A contactor's armature rocks on a knife edge and only springs hold it there. Design the part that keeps a 5 g knock from lifting it off. The armature and what it carries weigh about 4.5 kg, so allow 220 N.

Datum: the front face of the yoke's web, and the line of two M6 bolts in it, 42 mm to each side of centre. The armature's heel is a cylinder of 22 mm radius. Closed, its axis lies 7.7 mm in front of the web and 63.8 mm above the bolts; open, 6.0 and 64.5 mm. It must never rub, but may drop 2 mm at most. From the heel's underside the armature's leg runs straight back through a window in the web, level when closed and 15° down to the rear when open; it must not rub either.

Two springs of 20 mm diameter press on the heel, 28 mm to each side of centre. Their 4 mm thick rest, 104 mm wide, is clamped over this part by the same bolts. One per contactor, 1,000 a year.

The part has to reach under the heel, between the springs, and share their rest's bolts. I cut it from 3 mm mild steel, bend it twice and zinc it; it needs no tool of its own.

The foot is 104 mm wide, like the rest, with two 6.6 mm holes. From it a tongue 32 mm wide rises and bends forward. The springs' inner edges are 18 mm from the centre and the tongue's are 16 mm, so 2 mm stays free on each side.

The tongue runs out level under the heel, then turns up at 45° for a 13 mm lip, which also stops the heel moving forward. Both faces stand 0.8 mm from the closed heel. When it is open, the leg slopes down behind the heel and passes only 0.5 mm from the tongue's first bend, the least gap in the stroke. So the foot is pushed down in its holes as the bolts are tightened.

With the armature closed, a knock straight forward is the worst: it wedges the heel between the lip and the knife edge, so the lip takes 220 / cos 45° = 311 N. The lever to the tongue's root is then about 29 mm: 311 × 29 / (32 × 3² / 6) = 188 MPa, four fifths of the steel's yield of 235 MPa.

The model, in FreeCAD:

```python
"""Retainer. Its tongue follows the heel of the closed armature.

The origin is the yoke's top corner: x = 0 is the front face of the web, and the line of the bolts lies at z = -233.
"""

import FreeCAD as App
import Part
from FreeCAD import Vector
from math import cos, radians, sin, tan


def polar(point, length, angle):
    return (point[0] + length * cos(radians(angle)), point[1] + length * sin(radians(angle)))


def place(x, z, angle=0):
    """A frame in the side view, its x axis raised by angle."""
    return App.Placement(Vector(x, 0, z), App.Rotation(Vector(0, 1, 0), -angle))


def spot(frame, x, z):
    """A point of a frame, in its parent's side view."""
    point = frame.multVec(Vector(x, 0, z))
    return (point.x, point.z)


CLEAR = {3: 3.4, 5: 5.5, 6: 6.6, 8: 9, 10: 11, 16: 17.5}  # ISO 273 clearance holes
PLATE = 10
PLATE_R = 12
CORE_L = 158
POLE_T = 8
SHIM_T = 0.2  # a brass shim, clamped between core and pole face, is the magnet's residual gap
POLE_Z = -PLATE - CORE_L - SHIM_T - POLE_T
SWING = 15
EDGE_R = 1
PRISM_T = 5
SEAT_R, SEAT_ANGLE = 3, 15  # the edge bears this far round the seat, in the line of its load
PIVOT = (PRISM_T - EDGE_R, POLE_Z + SEAT_R - (SEAT_R - EDGE_R) * cos(radians(SEAT_ANGLE)))


def swung(angle):
    """The armature's frame in the yoke's, so many degrees toward closed."""
    return place(*PIVOT, -angle) * place(*polar((0, 0), SEAT_R - EDGE_R, 90 + SWING + SEAT_ANGLE))


UPRIGHT_X = 15
FACING_T = 5
LEG_TOP = -SEAT_R - FACING_T
ELBOW = (UPRIGHT_X, LEG_TOP / cos(radians(SWING)) + UPRIGHT_X * tan(radians(SWING)))
HEEL_CENTRE = (UPRIGHT_X - PLATE_R, ELBOW[1] + PLATE_R * tan(radians(90 - SWING) / 2))
REST_W, REST_END, REST_BOLT = 104, -244, (-233, 42)
RETAINER_T, RETAINER_W, RETAINER_NECK, RETAINER_PLAY, RETAINER_LIP = 3, 32, -203, 0.8, (13, 45)  # cradles the heel, so that a shock can't unseat it


def fillet_corners(strip, corners, radius):
    """Round the strip's edges that run across its width through corners (x, z)."""
    middles = [Vector(x, 0, z) for x, z in corners]
    edges = [e for e in strip.Edges if any(e.CenterOfMass.distanceToPoint(m) < 1e-3 for m in middles)]
    return strip.makeFillet(radius, edges)


(x, z), reach = spot(swung(SWING), *HEEL_CENTRE), PLATE_R + PLATE + RETAINER_PLAY
knee = (x + reach * tan(radians(RETAINER_LIP[1] / 2)), z - reach)
knee_outside = (knee[0] + RETAINER_T * tan(radians(RETAINER_LIP[1] / 2)), knee[1] - RETAINER_T)
bend_outside = (0, knee[1])
bend_inside = (RETAINER_T, knee[1] - RETAINER_T)
tip = polar(knee, *RETAINER_LIP)
tip_outside = polar(tip, RETAINER_T, RETAINER_LIP[1] - 90)

profile = [tip, knee, bend_outside, (0, REST_END), (RETAINER_T, REST_END), bend_inside, knee_outside, tip_outside]
points = [Vector(px, -RETAINER_W / 2, pz) for px, pz in profile]
tongue = Part.Face(Part.makePolygon(points + points[:1])).extrude(Vector(0, RETAINER_W, 0))
tongue = fillet_corners(tongue, [knee, bend_inside], RETAINER_T)
tongue = fillet_corners(tongue, [knee_outside, bend_outside], 2 * RETAINER_T)

plate = Part.makeBox(RETAINER_T, REST_W, RETAINER_NECK - REST_END, Vector(0, -REST_W / 2, REST_END))
plate = plate.makeFillet(3, [e for e in plate.Edges if e.BoundBox.XLength > RETAINER_T / 2])

retainer = tongue.fuse(plate).removeSplitter()
for y in (-REST_BOLT[1], REST_BOLT[1]):
    retainer = retainer.cut(Part.makeCylinder(CLEAR[6] / 2, RETAINER_T + 2, Vector(-1, y, REST_BOLT[0]), Vector(1, 0, 0)))

result = retainer
Part.show(result)
```
